We need the plate that sets an arm's start angle on a gym machine. Datum is the pivot axis, angles counted from the right. A 52 mm steel hub goes through the middle. The arm's locking plunger, 10 mm thick, enters 7.5 mm from the front at 72 mm radius, and must find a place at least every 20 degrees all round. A 250 N jerk at the hand, 585 mm out, goes through it.

A nylon cam ring, 26 mm thick, lies against the back. Three M8 screws come through it from behind at 114 mm radius, at 0, 90 and 180 degrees, and end in your part. Two more M8 screws go from your front through the ring at 252 and 288 degrees, same radius. A rope swivel's 13.85 mm journal turns in your part at 131 mm radius, 270 degrees, with about 190 N on it. Stay inside 300 mm diameter. 600 a year.

Everything lies in one plane, so this is a flat disc: 8 mm S235, laser-cut, with its holes drilled, reamed and tapped in a jig. It is welded to the hub through a 52.3 mm centre hole.

- **Index holes:** 24 of 11 mm at 72 mm radius, 15° apart. That leaves 7.8 mm of steel between holes. The 1 mm of play helps the plunger drop in and costs about ±0.4° of arm angle.
- **Load:** 250 × 585 / 72 = 2.03 kN on the plunger. Over 10 × 7.5 mm that is 27 MPa.
- **Screws:** the three from behind get M8 threads in the disc, so none are needed in nylon. The two from the front pass through 8.2 mm holes.
- **Outside:** 290 mm. The 14 mm journal hole at 131 mm radius then keeps 7 mm of edge, and the disc stays within its room.

The 8 mm thickness takes the plunger's full 7.5 mm. The disc is powder-coated with its fitted holes masked.

The model, in FreeCAD:

```python
"""Index disc."""

from math import cos, radians, sin
import FreeCAD as App
import Part
from FreeCAD import Vector

SIDES = (-1, 1)  # left, right
THICK = 8
CAM_HOLE = 8.2
ANCHOR_R = 131
JOURNAL_D = 14
DISC_D = 290
INDEX_R = 72
INDEX_STEP = 15
PIN_HOLE = 11
SCREW_R = 114
INDEX_ANGLES = range(0, 360, INDEX_STEP)
RIM_SCREWS, CAM_SCREWS = [(SCREW_R, 270 + s * 18) for s in SIDES], [(SCREW_R, a) for a in (0, 90, 180)]  # radius, angle
HUB_D = 52


def polar(r, angle):
    return Vector(r * cos(radians(angle)), r * sin(radians(angle)), 0)


def drill(diameter, point):
    return Part.makeCylinder(diameter / 2, THICK + 2, point - Vector(0, 0, 1))


holes = [drill(HUB_D + 0.3, Vector(0, 0, 0))]
holes += [drill(PIN_HOLE, polar(INDEX_R, 90 + a)) for a in INDEX_ANGLES]
holes += [drill(CAM_HOLE, polar(*place)) for place in RIM_SCREWS]
holes += [drill(8, polar(*place)) for place in CAM_SCREWS]
holes.append(drill(JOURNAL_D, Vector(0, -ANCHOR_R, 0)))

result = Part.makeCylinder(DISC_D / 2, THICK).cut(holes)
Part.show(result)
```
